A toothed belt is tensioned by an idler that this part carries and slides fore and aft in a channel 21 mm wide and 20 mm high, drawn forward by a knob on an M5 stud in its front end. The idler has 18 mm flanges, 9 mm wide over both, an inner race 10 mm wide and a 5 x 20 mm pin; measured from the pin, the channel's front wall is 21.5 mm ahead, meets the side walls in 3.5 mm radii and must leave 5 mm of forward travel, a locking screw presses on the right side 7.5 mm ahead, and both belt runs leave to the rear. The belt pulls with up to 284 N, and 60 are needed a year for a machine that fills perfume.

The idler needs support on both sides and an open rear for the belt, which makes a fork. It is milled from 6061: the outline in one set-up, then the foot of stock is faced off.

- Width: 20.8 mm, so it slides with 0.1 mm on each side.
- Slot: 10.2 mm for the 10 mm race, which leaves legs 5.3 mm thick.
- Front: 16.5 mm ahead of the pin, which gives the 5 mm of travel. Its corners are rounded by 3.5 mm, to go fully into the channel's.
- Web: 5.5 mm thick and tapped M5 for the stud. It clears the flanges by 2 mm in the middle and by 0.2 mm at the slot's rounded corners.

The stud pulls the web's middle while the legs pull its ends. That is 142 N x 7.75 mm on 76 mm³ beside the thread, or 15 MPa.

The pin's hole is reamed through both legs in one pass, so the idler runs square. The pin is ordered to h8, not m6, so it slides in, and the channel's walls keep it there. Inner corners of 3.5 mm suit an ordinary cutter.

The locking screw stays where it is while the yoke moves. From 7.5 mm ahead it would end only 2.5 mm ahead of the pin after the full 5 mm, so half of its 2 mm tip would hang over the mouth of the pin's hole and burr the edge. The channel's designer is therefore asked to put the screw's hole 9 mm ahead. Its tip then stays 0.5 mm clear of the pin's hole, and over the whole travel it presses 3 to 10 mm ahead of the pin, where the yoke's side is flat.

The part in CadQuery (millimetres):

```python
"""Yoke."""

import cadquery as cq

LEAD_IN = 0.5  # chamfer at the mouth of a fitted bore
IDLER_SLEEVE = 10
FRAME_WIDTH = 29
FRAME_HEIGHT = 20
FRAME_WALL = 4
YOKE_FRONT = -16.5
YOKE_REAR = 7
YOKE_WEB = 5.5
PIN_D = 5

YOKE_WIDTH = FRAME_WIDTH - 2 * FRAME_WALL - 0.2


def block(width, front):
    """A block from front to the yoke's rear, its front corners rounded."""
    return (
        cq.Workplane("XY", origin=(0, front, 0))
        .box(width, YOKE_REAR - front, FRAME_HEIGHT, centered=(True, False, True))
        .edges("|Z and <Y")
        .fillet(3.5)
    )


yoke = (
    block(YOKE_WIDTH, YOKE_FRONT)
    .cut(block(IDLER_SLEEVE + 0.2, YOKE_FRONT + YOKE_WEB))
    .edges("|Z and >Y")
    .fillet(1)
)
yoke = yoke.faces("<Y").workplane(origin=(0, 0, 0)).hole(5, YOKE_WEB)  # M5
yoke = (
    yoke.faces("<X")
    .workplane(origin=(0, 0, 0))
    .cskHole(PIN_D, PIN_D + 2 * LEAD_IN, 90, depth=YOKE_WIDTH)
)  # H7: the idler's pin, to h8, slides in, and the frame's walls keep it there

result = yoke
```
